- Holds down the inboard journal of a robot's left wheel arm, limits the arm's swing and carries the switch that reports a lifted robot.
- Datum: the pivot axis; u is the distance left of the robot's centre line, y forward, z up.
- Journal: Ø32 glass-filled nylon, from u = 96 outward, greased, swinging 24°. It lifts with 18 N when the robot's whole 3.7 kg rest on this wheel. The chassis holds its lower half, up to z = 0.
- Chassis bosses at u = 105.75, y = ±23.5, faces at z = 0, piloted for 2.9 mm screws.
- The wheel well's wall, at u = 115, has a gap 39.6 wide here, from z = 0 to the wall's top at z = 31, that should be closed.
- A fin on the arm, 3 thick and 25 high from the axis, begins at u = 101.5 and runs outward. It must stop 12° either side of upright, under 68 N.
- Switch: 12.8 × 6.5, two Ø2 holes 6.5 apart; the fin presses its lever at full drop.
- Hair and dust. 100,000 a year.

The journal rubs here each time the arm swings, so I choose acetal, which slides well on filled nylon, and mould it as a hollow block with 2.2 mm walls. Only the inboard end wall bears on the journal, with a radius of 16.2. The outboard wall has 16.5 and stands in the gap in the well. If it ended at the roof, at z = 20, a strip 11 mm high would stay open to hair and dust, so it rises to z = 30.5, with a window 16 mm wide from the bore up to z = 25.5, for the fin and the tip of the switch's lever. Round the fin this window stays open. It is cut only 1.6 mm deep from the outboard face: the roof behind it still stops the fin, and the mould's core forms it from below, without a slide. Above the roof the wall is only 1.2 mm thick, and 1 mm at its top, flush with the outboard face: the lever's tip reaches u = 112.95 and must pass the wall's inner face, at u = 113.5, when the switch is put on from above.

The fin works in a slot in the roof, 20 mm above the axis. Its half width follows from the swing: 20 × tan 12° + 1.5/cos 12° = 5.8 mm. The stop force tips the block while the journal lifts it, and 68 × 20/47 + 18/2 = 38 N pulls on one screw; the ears under the screws are 3 mm thick.

The slot leaves only a 3.3 mm bridge at the inboard end. A rib 4 mm high stiffens it. The switch lies on the roof ahead of the slot, with a pin in one hole and a screw boss under the other, so a single screw fixes it.

The model, in OpenSCAD:

```openscad
// Left pivot clamp. x runs to the robot's right: the clamp is drawn for the right side, where x = u, and then mirrored to x = -u.

$fn = 96;

WALL = 3;
THIN_WALL = 2.2;
DRAFT = 1.0;
RIB_DRAFT = 0.6;
CLEAR = 3.3;
SWITCH_HOLES = [[-3.25, -1.4], [3.25, -1.4]];
SWITCH_PILOT = 1.5;
ARM_DROP = 22;
ARM_BUMP = 2;
JOURNAL_R = 16;
JOURNAL_END = 96;
SADDLE_PLAY = 0.2;
WALL_PLAY = 0.5;
FIN_THICK = 3;
FIN_END = 101.5;
CLAMP_HALF = 19.5;
CLAMP_HEIGHT = 20;
CLAMP_EAR = 23.5;
CLAMP_X = 105.75;
LIFT_SWITCH_Y = 10.7;
WELL_X = 115;
SCREEN_TOP = 30.5;          // the outboard wall closes the well's gap
SCREEN_WINDOW = [8, 25.5];  // its window's half width and top
FIN_SWING = (ARM_DROP + ARM_BUMP) / 2;
eps = 0.01;

function polar(r, angle) = [r * cos(angle), r * sin(angle)];

module tile(width, height, r) {
    offset(r) square([width - 2 * r, height - 2 * r], center = true);
}

// A half circle on two legs that spread by the draft down to the level foot.
module arch(r, foot) {
    right = polar(r, DRAFT);
    half = right[0] + (right[1] - foot) * tan(DRAFT);
    steps = 96;
    polygon(concat(
        [for (i = [0:steps]) polar(r, DRAFT + i * (180 - 2 * DRAFT) / steps)],
        [[-half, foot], [half, foot]]
    ));
}

// A rectangle, true at z0, extruded to z1 and narrowing on the way by taper; back carries it on behind z0.
module prism(x0, x1, y0, y1, z0, z1, taper = DRAFT, back = 0) {
    way = z1 > z0 ? 1 : -1;
    h = abs(z1 - z0) + back;
    width = x1 - x0 + 2 * back * tan(taper);
    depth = y1 - y0 + 2 * back * tan(taper);
    narrowing = 2 * h * tan(taper);
    translate([(x0 + x1) / 2, (y0 + y1) / 2, z0 - way * back])
        rotate([way > 0 ? 0 : 180, 0, 0])
            linear_extrude(h, scale = [1 - narrowing / width, 1 - narrowing / depth])
                square([width, depth], center = true);
}

// A drafted pilot hole with a lead-in, down from z = 0.
module pilot(depth, d) {
    r = d / 2 + 0.04;
    rotate_extrude()
        polygon([[0, eps], [r + 0.3, eps], [r + 0.3, 0], [r, -0.3],
                 [r - depth * tan(RIB_DRAFT), -depth], [0, -depth]]);
}

// The room for an arm's journal, about its pivot and open toward the level foot.
module saddle_ways(foot) {
    translate([JOURNAL_END - 1, 0, 0]) rotate([90, 0, 90])
        linear_extrude(CLAMP_X - JOURNAL_END + 1) arch(JOURNAL_R + SADDLE_PLAY, foot);
    translate([CLAMP_X, 0, 0]) rotate([90, 0, 90])
        linear_extrude(WELL_X + 1 - CLAMP_X) arch(JOURNAL_R + WALL_PLAY, foot);
}

module at_switch() {
    translate([CLAMP_X, LIFT_SWITCH_Y, CLAMP_HEIGHT]) rotate([0, 0, 180]) children();
}

// A locating pin in one of a switch's holes, and a boss for the screw in the other.
module switch_mount() {
    translate(SWITCH_HOLES[1])
        rotate_extrude()
            polygon([[0, -0.5], [0.95, -0.5], [0.92, 2.6], [0.6, 3], [0, 3]]);
    translate([SWITCH_HOLES[0][0], SWITCH_HOLES[0][1], -6])
        cylinder(h = 5.5, r1 = 2.1 - 5.5 * tan(RIB_DRAFT), r2 = 2.1);
}

module clamp_room() {
    t = THIN_WALL;
    prism(JOURNAL_END + 0.5 + t, WELL_X - 0.1 - t, -CLAMP_HALF + t, CLAMP_HALF - t,
          0, CLAMP_HEIGHT - t, RIB_DRAFT, back = eps);
    saddle_ways(-2);
}

// Holds the journal in its saddle.
module right_pivot_clamp() {
    x0 = JOURNAL_END + 0.5;
    x1 = WELL_X - 0.1;
    stop = CLAMP_HEIGHT * tan(FIN_SWING) + (FIN_THICK / 2 + 0.02) / cos(FIN_SWING);

    difference() {
        union() {
            difference() {
                union() {
                    difference() {
                        prism(x0, x1, -CLAMP_HALF, CLAMP_HALF, 0, SCREEN_TOP, RIB_DRAFT);
                        // leaves a thin wall above the roof, clear of the switch's lever
                        prism(x0 - 1, x1 - 1.3, -CLAMP_HALF - 1, CLAMP_HALF + 1,
                              SCREEN_TOP, CLAMP_HEIGHT, RIB_DRAFT, back = eps);
                    }
                    translate([CLAMP_X, 0, 0])
                        linear_extrude(WALL) tile(9, 2 * CLAMP_EAR + 9, r = 4);
                }
                clamp_room();
                // for the fin and the lever's tip; cored from below
                prism(FIN_END - 1.5, x1 + 1, -stop, stop, CLAMP_HEIGHT, 10, RIB_DRAFT, back = eps);
                prism(x1 - 1.6, x1 + 1, -SCREEN_WINDOW[0], SCREEN_WINDOW[0],
                      10, SCREEN_WINDOW[1], RIB_DRAFT);
                for (y = [CLAMP_EAR, -CLAMP_EAR])
                    translate([CLAMP_X, y, -eps]) cylinder(h = WALL + 2 * eps, d = CLEAR);
            }
            // stiffens the bridge beside the slot
            prism(x0 + 0.3, x0 + 2.7, 1 - CLAMP_HALF, CLAMP_HALF - 1,
                  CLAMP_HEIGHT, CLAMP_HEIGHT + 4, back = eps);
            at_switch() switch_mount();
        }
        at_switch() translate(SWITCH_HOLES[0]) pilot(5, SWITCH_PILOT);
    }
}

mirror([1, 0, 0]) right_pivot_clamp();
```
